The front of a 4 kg cleaning robot rolls on this wheel, which trails 7 mm behind a free swivel. Its fixed steel axle is 3 mm thick and lies 12 mm above the floor. Seen from the axle, the fork leaves 12.8 mm above, 12.7 mm ahead and behind, and 9.3 mm to each side. Ahead of the axle, the head of the swivel's pin hangs 1 mm below the fork's roof and comes within 12.4 mm of the axle. It carries up to about 10 N at 0.3 m/s, through wet patches, grit and hair, and must turn on the spot without scuffing wood. 200,000 a year.

The axle's height makes the radius 12 mm. I mould the wheel in PA6, which runs dry on steel at this load: even on the middle third of the bore, 10 N over 3 × 6 mm is only 0.6 MPa.

It is 18 mm wide, so it doesn't drop into floor joints, but crowned from 12 mm radius in the middle to 10 mm at the edges. The narrow contact scrubs less when the caster swivels. The crown is also the mould's parting line, and both halves draw freely from it.

The bore follows the same logic: 3.16 mm in the middle, opening to 3.36 mm at each end, so both core pins have draft and the wheel stays free on the axle. Deep ring recesses from both faces leave a 2 mm web between hub and tread; a solid wheel this thick would sink and go out of round.

The model, in OpenSCAD:

```openscad
// Caster wheel, lying on its side: the axle runs along z, and the origin is the wheel's centre.

$fn = 96;

DRAFT = 0.6;
CASTER_R = 12;
CASTER_W = 18;

half = CASTER_W / 2;
crown = 2;  // how far the tread bulges at mid-width
tread_r = (half * half + crown * crown) / (2 * crown);
tread_a = asin(half / tread_r);
tread_steps = 32;
eps = 0.01;

// Half section of the wheel: crowned tread outside, bore narrowest in the middle.
module section() {
    tread = [for (i = [0 : tread_steps])
        let (a = tread_a * (2 * i / tread_steps - 1))
        [CASTER_R - tread_r + tread_r * cos(a), tread_r * sin(a)]];
    polygon(concat(tread, [[1.68, half], [1.58, 0], [1.68, -half]]));
}

// Half section of a ring-shaped pocket from z = half down to z1, whose sides lean in with depth.
module pocket(d_out, d_in, z1) {
    lean = (half - z1) * tan(DRAFT);
    polygon([
        [d_in / 2 + lean, z1],
        [d_out / 2 - lean, z1],
        [d_out / 2, half],
        [d_out / 2, half + eps],
        [d_in / 2, half + eps],
        [d_in / 2, half]
    ]);
}

rotate_extrude()
    difference() {
        section();
        for (s = [1, -1])
            scale([1, s]) pocket(17, 7, 1);
    }
```
